The shell of a robot arm's first joint holds its drive and carries the arm on a side branch. Sizes in mm, heights from the lower face.

- Drive: flange 190, seated at 35, body 164 above it up to 86.5, then 124 up to 145.5; 12 M6 screws on 177, first 15° from the branch; dowel 4, same circle, opposite the branch.
- Next link: spigot 180 × 18, level axis at 108; branch ends 148 out. 24 radial M5 countersunk screws 9 from the end, first 7.5° from the top; at the top a radial dowel 4, 4.5 from the end. Band over them 27 × 2, flush at 198.
- Cap: 198 across, on a foam gasket squeezed to 1.7; the shell's rim under it slanted 25°, rising toward the branch, crossing the axis at 170.5; four M4 pillars on 172, 45° from the branch, feet at 193 (branch side) and 138.
- Heat block, square to the branch, on the left as one looks out along it: foot 36 × 12 at 145.5, 65 off-axis, 15 W, two M4 screws 20 apart, 71.3 off-axis.
- Branch: 670 N·m lasting twist; 1,150 peak, twist or bending.
- Base, below: its rubber lip rubs on the lower face, 197 across.
- Oil mist, IP54. 600 a year.

The room inside is wider than the branch's mouth: 184 mm behind a 180 mm bore. A steel core couldn't be drawn out, so I cast it in A356 by gravity round a sand core, with 2 mm of stock in the bores. At 600 a year a permanent mould is worth having.

The wall is 7 mm, but only 3.9 round the drive's flange. In the neck, 1,150 N·m gives about 6 MPa on the full ring, and under 10 with the 24 countersinks taken out. The branch is as thick as the barrel and flows into it without a crease, so outside there is no sharp corner where the bending is highest. Inside, some are left as drawn: where the floor of the branch's hollow meets the wall round the drive, and where the four lugs meet the wall. The core must be rounded there by 1.6 mm, as it is round the ledge, before the part is made.

The drive's seat is a 14 mm thick inward ring, which gives the M6 screws a deep thread in soft aluminium. Four lugs grow from the wall for the cap's pillars. A 12 mm ledge takes the heat block, and its top is milled flat so that heat passes into the wall.

The model, in CadQuery:

```python
"""Base housing."""

import math
import cadquery as cq

BAND_T = 2
LOOSE = 0.14
SEAM_AT = 9
SKIRT_WALL = 2
LEAD_IN = 0.5
STOCK, CORE_FILLET = 2, 1.6  # castings: machining stock, inside corners
SEAT_RAMP = 2.5  # behind a housing's seat, up into its wall; the seat's threads run out through it
SPRING_ROOM = 1
KEY_D = 4
KEY_AT = 4.5
KEY_DEPTH = 5
STUD = 6
BRIDGE_HEEL = 77
LEDGE_WIDTH, LEDGE_EDGE, LEDGE_T, LEDGE_CUT = 40, 64, 12, 18  # ledge under the heat block, here called the heat bridge: width, inner edge off the axis, thickness; width of the milled seat
PITCH = {4: 0.7}
CLEAR = {5: 5.5}
SUNK_HEAD, SUNK_BELOW = 2.24, 0.3  # ISO 10642 head over thread; its depth under a round face
BRIDGE_SCREW_M, BRIDGE_SCREW_CIRCLE, BRIDGE_SCREW_START = 4, 144, 82  # mirrored about y

# z runs from the housing's output face to the cap; the branch points along x
radius = 99
front = 108  # output face to the branch's axis
top = 123  # branch's axis to the top of the cap
shoulder = 38  # rounding of the cap
rim = 62.5  # branch's axis to the slanted rim
slant = 25
reach = 113  # the branch's hollow becomes round 1.5 walls short of this
crest = 5  # flare of the branch into the barrel
wall = 7
lug = 10
spigot_d = 180
pilot_d = 186  # where the drive case grips the outer ring
case_d = 164
seat_depth = 14
cap_screw_m, cap_screw_circle = 4, 172
seam_screw_m, seam_screw_count, seam_screw_circle, seam_screw_start = 5, 24, 194, 7.5
bearing_screw_m, bearing_screw_count, bearing_screw_circle, bearing_screw_start = 6, 12, 177, 15
start, end = 121, 148  # the branch's neck

height = front + top
band_r = radius - BAND_T
collar_r = (spigot_d / 2 + band_r) / 2
seat_r = pilot_d / 2 + SKIRT_WALL + LOOSE / 2
seat_z = 4 + 22 + 9  # sink, bearing, case flange
wall_z = 8 + 58.5  # the bulkhead between gear and motor
front_bearing_z = wall_z + 5 + 1 + SPRING_ROOM
stator_z = front_bearing_z + 7 + 1
plate_z = stator_z + 54 + 1
brake_z = plate_z + 9
cap_boss_z = height - 15 - 3
lug_seats = [(45, cap_boss_z - 20), (135, cap_boss_z - 75), (225, cap_boss_z - 75), (315, cap_boss_z - 20)]  # angle and height of the four seats for the cap's pillars

bore, throat = spigot_d / 2, case_d / 2 + 0.5
inner = reach - 1.5 * wall


def polar(r, angle, z=0):
    return cq.Vector(r * math.cos(math.radians(angle)), r * math.sin(math.radians(angle)), z)


def mouth(x):
    """A plane across the branch; z points out of it."""
    return cq.Location(cq.Plane(origin=(x, 0, front), xDir=(0, 0, 1), normal=(1, 0, 0)))


def turned(*corners):
    """A round piece from corners (r, z)."""
    return cq.Workplane("XZ").polyline(corners).close().revolve(360, (0, 0, 0), (0, 1, 0)).val()


def branch_round(*corners):
    """A turned shape on the branch's axis, from corners (r, distance from the joint's axis)."""
    return turned(*corners).moved(mouth(0))


def tapped_hole(m, depth):
    """A blind thread, with the tap drill two pitches deeper."""
    core, floor = (m - PITCH[m]) / 2, -depth - 2 * PITCH[m]
    return turned((0, 0), (0, floor - 0.6 * core), (core, floor), (core, -depth), (m / 2, -depth), (m / 2, 0))


def plain_hole(d, depth):
    return turned((0, 0), (0, -depth), (d / 2, -depth), (d / 2, 0))


def reamed_hole(d, depth):
    pilot = d / 2 - 0.1
    return turned((0, 0), (0, -depth - 0.6 - 0.6 * pilot), (pilot, -depth - 0.6), (pilot, -depth), (d / 2, -depth), (d / 2, 0))


def sunk_hole(m, depth):
    head, shank = SUNK_HEAD * m / 2, CLEAR[m] / 2
    return turned((0, 0.6), (0, -depth), (shank, -depth), (shank, shank - head), (head + 0.6, 0.6))


def at_places(hole, places):
    """The same hole at each place, as one tool."""
    return cq.Compound.makeCompound([hole.moved(place) for place in places])


def hoop(points):
    edge = cq.Edge.makeSpline(points, periodic=True, parameters=list(range(len(points) + 1)))
    return cq.Wire.assembleEdges([edge])


def tee(reach, inset=0):
    """A barrel with a rounded top, and a branch of the same diameter lofted out of its side without a crease."""
    r, top, rounding = radius - inset, height - inset, shoulder - 0.6 * inset
    low, around, along = -30 - inset, 48, 8
    rows = [[] for _ in range(along + 1)]
    for k in range(around):
        c, s = math.cos(2 * math.pi * k / around), math.sin(2 * math.pi * k / around)
        angle, z = 90 * (0.75 * c + 0.25 * c**3), front + (r + crest) * s
        t = max(0, 1 - math.sqrt((top - z) / rounding))
        root, normal = polar(r - rounding * t * t, angle, z), polar(1 - t, angle, t).normalized()
        tip = cq.Vector(reach, r * c, front + r * s)
        chord = tip - root
        rib = cq.Edge.makeBezier([root, root + (chord - normal * chord.dot(normal)) * 0.5, tip - cq.Vector(0.4 * chord.x, 0, 0), tip])
        for j, row in enumerate(rows):
            row.append(rib.positionAt(j / along))
    hoops = [hoop(row) for row in rows]

    # straight side, then a parabola over the shoulder; points crowd where they meet
    knee = top - rounding
    side = [cq.Vector(-r, 0, knee - (knee - low) * (k / 16) ** 2) for k in range(16, 0, -1)]
    arch = [cq.Vector(rounding * (k / 40) ** 2 - r, 0, top - rounding * (1 - k / 40) ** 2) for k in range(41)]
    flank = cq.Edge.makeSpline(side + arch, tangents=[cq.Vector(0, 0, 1), cq.Vector(1, 0, 0)])
    core = cq.Wire.makePolygon([arch[-1], cq.Vector(0, 0, top), cq.Vector(0, 0, low), side[0]])
    section = cq.Wire.assembleEdges([flank, *core.Edges()])
    barrel = cq.Solid.revolve(section, [], 360, cq.Vector(0, 0, 0), cq.Vector(0, 0, 1))
    lids = [f for f in barrel.Faces() if f.geomType() == "PLANE"]
    round_side = [f for f in barrel.Faces() if f.geomType() != "PLANE"][0]

    # only the skin of the loft, which has a seam; not its ends
    skin = [f for f in cq.Solid.makeLoft(hoops).Faces() if len(f.Edges()) > 1]
    shell = cq.Shell.makeShell([round_side.addHole(hoops[0]), *lids, *skin, cq.Face.makeFromWires(hoops[-1])])
    return cq.Solid.makeSolid(shell).fix()


def housing_room():
    """The hollow that the sand core leaves above the drive's seat and in the branch, with stock in the branch's bore. The drive's bore is not in it, and is cut later."""
    core_bore, inside, floor = bore - STOCK, radius - wall, seat_z + seat_depth
    room = cq.Workplane(obj=tee(inner, wall)).faces(">X").edges().fillet(CORE_FILLET)

    ramp = floor + SEAT_RAMP
    tangent = 3 * math.tan(math.radians(22.5))  # of the 3 mm rounding at the foot of the ramp
    below = (
        cq.Workplane("XZ")
        .moveTo(0, -100)
        .lineTo(radius, -100)
        .lineTo(radius, ramp - 1)
        .tangentArcPoint((radius - 1, ramp), relative=False)
        .lineTo(inside + 0.5, ramp)
        .lineTo(inside - 2 + tangent * math.sqrt(0.5), floor + tangent * math.sqrt(0.5))
        .tangentArcPoint((inside - 2 - tangent, floor), relative=False)
        .lineTo(0, floor)
        .close()
        .revolve(360, (0, 0, 0), (0, 1, 0))
        .rotate((0, 0, 0), (0, 0, 1), 180)
    )
    room = room.cut(below)

    for angle, z in lug_seats:
        pillar = (
            cq.Workplane(origin=(0, 0, z - 12))
            .center(cap_screw_circle / 2 + 15, 0)
            .slot2D(30 + lug, lug)
            .extrude(150)
            .rotate((0, 0, 0), (0, 0, 1), angle)
        )
        room = room.cut(pillar)

    # ledge for the heat bridge
    ledge_z, ledge_h = brake_z + (STOCK - LEDGE_T) / 2, LEDGE_T + STOCK
    ledge = (
        cq.Workplane(origin=(0, LEDGE_EDGE, ledge_z))
        .box(LEDGE_WIDTH, radius - LEDGE_EDGE, ledge_h, centered=(True, False, True))
        .edges("|Y")
        .fillet(CORE_FILLET)
    )
    ledge_root = cq.selectors.BoxSelector(
        (-LEDGE_WIDTH / 2 - 1, inside - 5, ledge_z - ledge_h / 2 - 1),
        (LEDGE_WIDTH / 2 + 1, radius, ledge_z + ledge_h / 2 + 1),
    )
    room = room.cut(ledge).edges(ledge_root).fillet(CORE_FILLET)

    return room.union(branch_round((0, inner - 1), (core_bore, inner - 1), (core_bore, reach + 70), (0, reach + 70)))


piece = (
    cq.Workplane(obj=tee(start))
    .union(branch_round((0, start), (band_r, start), (band_r, end), (0, end)))
    .cut(housing_room())
)

# slanted rim and output face
above_rim = (
    cq.Workplane()
    .box(600, 600, 200, centered=(True, True, False))
    .rotate((0, 0, 0), (0, 1, 0), -slant)
    .translate((0, 0, front + rim))
)
below_face = cq.Workplane(origin=(0, 0, -100)).box(600, 600, 100, centered=(True, True, False))
piece = piece.cut(above_rim).cut(below_face)

# seats of the drive and of the next link's spigot
piece = piece.cut(
    turned((0, 0), (seat_r + LEAD_IN, 0), (seat_r, LEAD_IN), (seat_r, seat_z), (throat, seat_z),
           (throat, seat_z + seat_depth + 1), (0, seat_z + seat_depth + 1))
)
piece = piece.cut(
    branch_round((0, inner - 1), (bore, inner - 1), (bore, end - LEAD_IN), (bore + LEAD_IN, end), (0, end))
)
bearing_holes = (
    cq.Workplane(origin=(0, 0, seat_z))
    .polarArray(bearing_screw_circle / 2, bearing_screw_start, 360, bearing_screw_count)
    .circle(bearing_screw_m / 2)
    .extrude(seat_depth + SEAT_RAMP)
)
piece = piece.cut(bearing_holes)

# the dowel that clocks the drive case in its housing; it looks toward the output
case_dowel = cq.Location((-bearing_screw_circle / 2, 0, seat_z), (1, 0, 0), 180)
piece = piece.cut(reamed_hole(KEY_D, KEY_DEPTH).moved(case_dowel))

# female half of a seam: countersunk radial holes and the dowel's notch
seam_places = [
    mouth(end)
    * cq.Location((0, 0, 0), (0, 0, 1), seam_screw_start + 360 * k / seam_screw_count)
    * cq.Location((seam_screw_circle / 2 - SUNK_BELOW, 0, -SEAM_AT), (0, 1, 0), 90)
    for k in range(seam_screw_count)
]
piece = piece.cut(at_places(sunk_hole(seam_screw_m, 9), seam_places))
key_notch = cq.Workplane().slot2D(10 + KEY_D + 0.1, KEY_D + 0.1).extrude(-KEY_AT - KEY_D / 2 - 0.5).val()
piece = piece.cut(key_notch.moved(mouth(end) * cq.Location((collar_r, 0, 0))))

# seats of the cap's pillars
seats = [polar(cap_screw_circle / 2, angle, z) for angle, z in lug_seats]
piece = piece.cut(at_places(plain_hole(lug + 1, 30), [cq.Location(p + cq.Vector(0, 0, 30)) for p in seats]))
piece = piece.cut(at_places(tapped_hole(cap_screw_m, STUD + 2), [cq.Location(p) for p in seats]))

# seat of the heat bridge
bridge_seat = (
    cq.Workplane(origin=(0, BRIDGE_HEEL + 1 - LEDGE_CUT / 2, brake_z))
    .slot2D(LEDGE_WIDTH + LEDGE_CUT, LEDGE_CUT)
    .extrude(STOCK + 1)
)
bridge_screws = [
    cq.Location(polar(BRIDGE_SCREW_CIRCLE / 2, angle, brake_z))
    for angle in (BRIDGE_SCREW_START, 180 - BRIDGE_SCREW_START)
]
piece = piece.cut(bridge_seat).cut(at_places(plain_hole(BRIDGE_SCREW_M, LEDGE_T), bridge_screws))

result = piece
```
